A robot's spring balancer needs its rear end closed by a part that also lets fitters push the piston 8 mm forward against 38 kN. Taking the cylinder's axis and rear face as datum, the housing offers nine M10 threads on R178, in three groups at 90°, 210° and 330° with 13° between neighbours, and a bore of Ø322; the piston has a flat ring from R78 to R97, 27 inside, and a Ø124 hub whose screw heads reach 6 out past the rear face. A pressed cap of Ø204 goes on behind with four M8 on R89 at 45°, and 2,000 sets a year work in foundry dust and spray.

This is a flat part with holes, so I laser cut it from 12 mm plate and tap it. The middle hole is Ø130, which clears the piston's hub and its screw heads. The outline has three lobes, one round each group of screws, and is cut back between them.

For the fitters I tap four M12 holes on R89, halfway between the cap's M8 threads. Screws there press on the piston's flat ring. Once they are out, the cap covers the holes, so they need no plugs.

That jacking load sets the material. It acts at R89 and is held at R178. Taken as a ring that is free to tip, the plate bears about 330 MPa at the edge of its hole. Mild steel would yield. S355 holds, and the clamped rim lowers the stress further.

The part in build123d (millimetres):

```python
"""Rear plate. Its outer face, under the cap, is z = 0; the housing's rear face is at z = 12, and +z points into the cylinder.
REAR_FACE is that face's place as counted from the balancer's trunnions."""

import math
from functools import cache
from typing import NamedTuple
from build123d import *

def polar(radius, angle, centre=(0, 0)):
    return centre[0] + radius * math.cos(math.radians(angle)), centre[1] + radius * math.sin(math.radians(angle))


def circle_of(count, radius, start=0.0):
    return [polar(radius, start + k * 360 / count) for k in range(count)]


def clusters(groups, start, radius, count, step):
    """Evenly spaced groups of points on one circle; step is the angle inside a group."""
    return [polar(radius, start + g * 360 / groups + (k - (count - 1) / 2) * step) for g in range(groups) for k in range(count)]


HERE = Location()
FLIP = Rot(180, 0, 0)
PITCH = {3: 0.5, 4: 0.7, 5: 0.8, 6: 1, 8: 1.25, 10: 1.5, 12: 1.75, 14: 1.5, 16: 2, 20: 1.5, 24: 3}  # M14 and M20 are the fine threads of oil plugs and sockets
CLEARANCE = {3: 3.4, 4: 4.5, 5: 5.5, 6: 6.6, 8: 9, 10: 11, 12: 13.5, 16: 17.5, 24: 26}


class Drilling(NamedTuple):
    """A hole that runs down the z axis of its place; thread is the tapped length."""
    place: Location
    d: float
    depth: float
    thread: float = 0
    reamed: bool = False


class Bolting(NamedTuple):
    """Socket screws M size x length. Their heads bear on the xy plane of the place, and they clamp grip."""
    size: int
    length: float
    grip: float
    place: Location
    points: list

    def places(self, frame=HERE):
        return [frame * self.place * Pos(u, v) for u, v in self.points]

    def clear(self, frame=HERE, below=0, depth=None):
        return [Drilling(p * Pos(Z=-below), CLEARANCE[self.size], (depth or self.grip - below) + 1) for p in self.places(frame)]

    def tapped(self, frame=HERE, through=0, short=False):
        """Short holes stay blind in a wall that has oil behind it."""
        tap, drill = (spare * PITCH[self.size] for spare in ((1.5, 1.5) if short else (2.5, 3)))
        thread = math.ceil((through or self.length - self.grip) + tap)
        return [Drilling(p * Pos(Z=-self.grip), self.size, math.ceil(thread + drill), thread) for p in self.places(frame)]


def facing(up, at):
    """The place on a plane across X, Y or Z whose z axis looks toward up."""
    plane = {"X": Plane.YZ.offset(at), "Y": Plane.XZ.offset(-at), "Z": Plane.XY.offset(at)}[up[1]]
    return plane.location if up in ("+X", "-Y", "+Z") else plane.location * FLIP


def bolting(size, length, grip, up, at, points):
    """Screws whose heads look toward up and bear on the plane at that coordinate."""
    return Bolting(size, length, grip, facing(up, at), [(u, v if up in ("+X", "-Y", "+Z") else -v) for u, v in points])


def outline(corners):
    """The face inside a polygon with rounded corners."""
    points, spans = [Vector(c[0], c[1]) for c in corners], []
    for k, corner in enumerate(corners):
        here, radius = points[k], corner[2] if len(corner) > 2 else 0
        back, on = (points[k - 1] - here).normalized(), (points[(k + 1) % len(points)] - here).normalized()
        half = math.radians(back.get_angle(on)) / 2
        reach = radius / math.tan(half)
        crown = here + (back + on).normalized() * (radius / math.sin(half) - radius) if radius else None
        spans.append((here + back * reach, crown, here + on * reach))
    edges = []
    for (start, crown, end), (following, _, _) in zip(spans, spans[1:] + spans[:1]):
        if crown is not None:
            edges.append(Edge.make_three_point_arc(start, crown, end))
        if (following - end).length > 1e-6:
            edges.append(Edge.make_line(end, following))
    return Face(Wire(edges))


def inset(corners, by, least=3):
    """The outline moved inward; its corners stay round."""
    turn = math.copysign(1, sum(a[0] * b[1] - b[0] * a[1] for a, b in zip(corners, corners[1:] + corners[:1])))
    moved = []
    for before, (u, v, radius), after in zip(corners[-1:] + corners[:-1], corners, corners[1:] + corners[:1]):
        a, b = Vector(u - before[0], v - before[1]).normalized(), Vector(after[0] - u, after[1] - v).normalized()
        shift = Vector(-a.Y - b.Y, a.X + b.X) * (turn * by / (1 + a.dot(b)))
        moved.append((u + shift.X, v + shift.Y, radius and max(radius - by * math.copysign(1, turn * a.cross(b).Z), least)))
    return moved


def tap_drill(size):
    return {8: 6.8, 12: 10.2}.get(size, size - PITCH[size])


@cache
def drill_body(d, depth, thread):
    r = tap_drill(d) / 2 if thread else d / 2
    steps = [(d / 2, -thread), (r, -thread)] if thread else []
    return Solid.revolve(Plane.XZ * outline([(0, 1), (d / 2, 1), *steps, (r, -depth), (0, -depth - (0.6 * r if d <= 25 else 0))]), 360, Axis.Z)


def drilled(holes):
    add([drill_body(h.d, h.depth, h.thread).moved(h.place) for h in holes], mode=Mode.SUBTRACT)


def tapping(place, size, thread):
    return Drilling(place, size, thread + 3 * math.ceil(PITCH[size]), thread)


class Plate(NamedTuple):
    """A flat blank: its outline, round holes (u, v, d), windows, and the chamfer on both edges of its outline."""
    t: float
    corners: list
    holes: list = []
    windows: list = []
    edge: float = 0


def holes_for(screws, frame=HERE):
    return [(p.position.X, p.position.Y, CLEARANCE[screws.size]) for p in screws.places(frame.inverse())]


REAR_FACE = -139
REAR_T = 12
REAR_PLATE_SCREWS = bolting(10, 30, REAR_T, "-Z", REAR_FACE - REAR_T, clusters(3, 90, 178, 3, 13))
CAP_T = 4
CAP_SCREWS = bolting(8, 12, CAP_T, "-Z", REAR_FACE - REAR_T - CAP_T, circle_of(4, 89, 45))
REAR_OUTLINE = [(*polar(r, 90 + 120 * k + a), corner) for k in range(3) for r, a, corner in ((184, -48, 120), (198, -17, 30), (198, 0, 150), (198, 17, 30), (184, 48, 120))]
REAR_PLATE_BLANK = Plate(REAR_T, inset(REAR_OUTLINE, 2), [(0, 0, 130), *holes_for(REAR_PLATE_SCREWS)])
JACK_HOLES = [tapping(Pos(*p, REAR_T), 12, REAR_T + 5) for p in circle_of(4, 89)]  # under the cap's rim: four screws there press the piston forward for fitting
REAR_PLATE_HOLES = [*CAP_SCREWS.tapped(Pos(Z=REAR_T - REAR_FACE), through=REAR_T), *JACK_HOLES]
plate = REAR_PLATE_BLANK
holes = REAR_PLATE_HOLES

with BuildPart() as part:
    with BuildSketch():
        add(outline(plate.corners))
        for u, v, d in plate.holes:
            with Locations((u, v)):
                Circle(d / 2, mode=Mode.SUBTRACT)
        for window in plate.windows:
            add(outline(window), mode=Mode.SUBTRACT)
    extrude(amount=plate.t)
    if plate.edge:
        chamfer([edge for face in part.faces().filter_by(Plane.XY) for edge in face.outer_wire().edges()], plate.edge)
    if holes:
        drilled(holes)

result = part.part
```
